Slender displacer for the coldest stage of a helium cooler, 77 K at its top and 15 K at its bottom, where about 5 W of cooling is available.

- Heights are from its lower end, which hangs 1 mm above the cold station's floor at rest.
- Cylinder: 24 mm bore, full size up to 112.5 mm. The part rises 25 mm from rest, at 2.4 Hz.
- Packing: lead shot between porous discs, 19 mm across, 64 mm high in all. A glued plug closes the bottom: 10 mm long, with a nose 10 mm across and 5 mm long.
- Gas enters from the space above the cylinder and leaves beside the cold station's wall.
- Seal: two PTFE rings, 2 mm wide each, over a spring strip 20.4 mm inside.
- The first displacer's underside is at 120 mm, with a socket 16 mm wide and 15 mm deep. A 6 mm cross pin sits at 127 mm. The two bores may be slightly out of line.
- Pull on the pin: 45 N (assumed 0.1 MPa drop × 452 mm²).
- 400 a year, dry helium.

Phenolic laminate, turned, keeps the 77 K end from warming the 15 K end. The wall round the shot has 161 mm². Even over the full 120 mm, aluminium at about 55 W/m K would carry 4.6 W (55 × 62 K × 161 mm² / 120 mm), nearly all of the 5 W available.

- **Shot bore:** 19 mm, ending at 79 mm, below the seal groove. Under the groove's 20 mm root it would leave a wall of 0.5 mm. Only a 10 mm duct passes there, with 5 mm of wall.
- **Seal groove:** centred at 84 mm. Raised 25 mm, its upper edge reaches 111.1 mm, still inside the full bore.
- **Gas inlet:** above 90 mm the body narrows to 21 mm, so gas reaches two 4 mm openings at 94 mm.
- **Gas outlet:** two 4 mm openings at 12.5 mm, beside the plug's nose. The lowest 17 mm is 22.6 mm across, and the 0.7 mm gap leads the gas along the cold wall.
- **Tongue:** 15.5 mm with a 6.1 mm pin hole. It floats in its socket, so each displacer follows its own bore.

The part in CadQuery (millimetres):

```python
"""Second displacer."""

import cadquery as cq

STATION2_Z = 44
STATION1_Z = 160
SLIP = 0.1
RUN = 0.2
EDGE = 0.5
BORE2 = 24
STATION1_FLOOR = 12
STATION2_T = 7
CYLINDER1_Z, CYLINDER2_Z = STATION1_Z + STATION1_FLOOR, STATION2_Z + STATION2_T
MATRIX2_D = 19
MATRIX2_END = 79
GAS_GAP = 0.7
GAP2_L = 17
OUTLET_D = 4
LINK_D = 16
LINK_L = 15
LINK_PLAY = 0.5
LINK_PIN = (6, 40)
LINK_PIN_Z = 7
DISPLACER2_Z = CYLINDER2_Z + 1
DISPLACER2_H = CYLINDER1_Z - DISPLACER2_Z
SEAL2_Z, WAIST_Z, WAIST_D, INLET2_Z, DUCT_D, END_PLUG_L, END_PLUG_NOSE = 84, 90, 21, 94, 10, 10, 5
CROSS_HOLES2 = [(END_PLUG_L + END_PLUG_NOSE / 2, OUTLET_D), (INLET2_Z, OUTLET_D), (DISPLACER2_H + LINK_PIN_Z, LINK_PIN[0] + SLIP)]
DISPLACER2_L, DUCT_END = DISPLACER2_H + LINK_L - LINK_PLAY, INLET2_Z + OUTLET_D / 2 + EDGE
SEAL_GROOVE = 4.15
SEAL2_ROOT = 20


def turned(points):
    """Revolves an outline of (diameter, z)."""
    outline = cq.Workplane("XZ").polyline([(d / 2, z) for d, z in points]).close()
    return outline.revolve(360, (0, 0, 0), (0, 1, 0))


result = turned([
    (MATRIX2_D, 0),
    (BORE2 - 2 * GAS_GAP, 0),
    (BORE2 - 2 * GAS_GAP, GAP2_L),
    (BORE2 - RUN, GAP2_L),
    (BORE2 - RUN, SEAL2_Z - SEAL_GROOVE / 2),
    (SEAL2_ROOT, SEAL2_Z - SEAL_GROOVE / 2),
    (SEAL2_ROOT, SEAL2_Z + SEAL_GROOVE / 2),
    (BORE2 - RUN, SEAL2_Z + SEAL_GROOVE / 2),
    (BORE2 - RUN, WAIST_Z),
    (WAIST_D, WAIST_Z),
    (WAIST_D, DISPLACER2_H - LINK_PLAY),
    (LINK_D - LINK_PLAY, DISPLACER2_H - LINK_PLAY),
    (LINK_D - LINK_PLAY, DISPLACER2_L),
    (0, DISPLACER2_L),
    (0, DUCT_END),
    (DUCT_D, DUCT_END),
    (DUCT_D, MATRIX2_END),
    (MATRIX2_D, MATRIX2_END),
])
result = result.faces(">Z").edges().chamfer(EDGE)

for z, d in CROSS_HOLES2:
    result = result.cut(cq.Workplane("XZ").center(0, z).circle(d / 2).extrude(BORE2, both=True))
```
